A battery clamp needs a counter-jaw that presses the post against the live jaw opposite; no cable joins it. It sits in a lever with a flat floor 13.6 mm wide between coated walls 17.4 mm apart that rise to about 8 mm, and one 4 mm rivet holds it; the rivet's centre on the underside is the datum. Posts of 13 to 19.5 mm lie across it, must stay clear of the lever's walls, and press with up to 100 N, which their taper may put on one side alone. At the front, 9.5 mm ahead of the datum, it stops against a wall with three 90° points, at the centre and 5 mm either side, whose tips reach 1.1 mm past a plane 10.4 mm up. The bare biting edges scrape on lead in acid damp. Yearly need: 200,000.

Biting edges that scrape at every use would soon lose a plating, and bare steel would rust in acid damp. So this jaw is solid copper, cut and folded from 1.2 mm strip in a progressive die.

It is a channel 17 mm wide, and the lever's walls stop it turning on its single rivet. Each side wall is 19 mm long with four teeth at 5 mm pitch. The points stand 10.4 mm up, so a post rests about 2 mm above the lever's walls.

With 100 N on one wall, the load falls 1.6 mm outside the flat of the floor. Spread over the wall's length that gives 100 × 1.6 / (19 × 1.2² / 6) = 35 MPa.

The front wall has two teeth, 2.5 mm either side of centre, which drop between the three opposite. A 1 mm relief parts it from the side walls, so that each bend folds freely.

The part in CadQuery (millimetres):

```python
"""Upper jaw."""

from math import radians, tan
import cadquery as cq

SHEET = 0.9  # the steel under the coat
COAT = 0.4  # soft PVC on all but the holes and the seats of jaw, heads and washer
PLAY = 0.2  # for the scatter of pressings and coat
COAT_ROOM = COAT + PLAY
SEAT_X, SEAT_Z, SEAT_ANGLE = -38.5, -20.5, 7  # hole in the flat that carries the jaw
SEAT = cq.Location((SEAT_X, 0, SEAT_Z), (0, 1, 0), -SEAT_ANGLE)
NOSE = 11
HALF = 10
SHUT = 12  # each lever against the plane of the bite
JAW = SEAT * cq.Location((0, 0, SHEET))
STRIP, BEND_R, RELIEF, PUNCH_R = 1.2, 1, 1, 0.3
FOLD = BEND_R + STRIP
JAW_HALF, NECK_HALF = HALF - SHEET - COAT_ROOM, 6
JAW_FRONT = SHEET + COAT_ROOM - NOSE
TOOTH_PITCH, TOOTH_H, SIDE_TEETH = 5, 2.5, 4
UPPER_SIDE_H = 10.5
SIDE_X, SIDE_L = JAW_FRONT + FOLD + RELIEF, 19
SIDE_MID = SIDE_X + SIDE_L / 2
UPPER_FRONT = (2, NECK_HALF)
PIVOT = cq.Vector(JAW.inverse.toTuple()[0])
FRONT_H = PIVOT.z - (PIVOT.x - JAW_FRONT) * tan(radians(SHUT - SEAT_ANGLE)) + TOOTH_H / 2
RIVET_HOLE = 4.2


def toothed(middle, high, count, half):
    """The corners of a toothed wall above its bend, which reaches half to each side."""
    places = [min(max(k * TOOTH_PITCH / 2, -half), half) for k in range(-count, count + 1)]
    teeth = [(middle + u, high if k % 2 else high - TOOTH_H) for k, u in enumerate(places)]
    return [(middle - half, FOLD), *teeth, (middle + half, FOLD)]


def flange(corners):
    """A wall with its outer face on the XZ plane, and the bend that joins it to a floor at +y."""
    left, right = corners[0][0], corners[-1][0]
    wall = (
        cq.Workplane("XZ")
        .polyline(corners)
        .close()
        .extrude(-STRIP)
        .edges("|Y and (not <Z)")
        .fillet(PUNCH_R)
    )
    bend = (
        cq.Workplane("XY", origin=(left, 0, FOLD))
        .rect(right - left, STRIP, centered=False)
        .revolve(90, (0, FOLD), (1, FOLD))
    )
    return wall.union(bend)


def jaw_front(teeth):
    """The toothed front wall, and the neck that joins it to the channel."""
    neck = (
        cq.Workplane("XY")
        .box(RELIEF, 2 * NECK_HALF, STRIP, centered=(False, True, False))
        .translate((SIDE_X - RELIEF, 0, 0))
    )
    wall = (
        flange(toothed(0, FRONT_H, *teeth))
        .rotate((0, 0, 0), (0, 0, 1), -90)
        .translate((JAW_FRONT, 0, 0))
    )
    return neck.union(wall)


side = flange(toothed(SIDE_MID, UPPER_SIDE_H, SIDE_TEETH, SIDE_L / 2)).translate((0, -JAW_HALF, 0))

result = (
    cq.Workplane("XY")
    .box(SIDE_L, 2 * (JAW_HALF - FOLD), STRIP, centered=(False, True, False))
    .translate((SIDE_X, 0, 0))
    .union(side)
    .union(side.mirror("XZ"))
    .union(jaw_front(UPPER_FRONT))
    .cut(cq.Workplane("XY").circle(RIVET_HOLE / 2).extrude(STRIP))
)
```
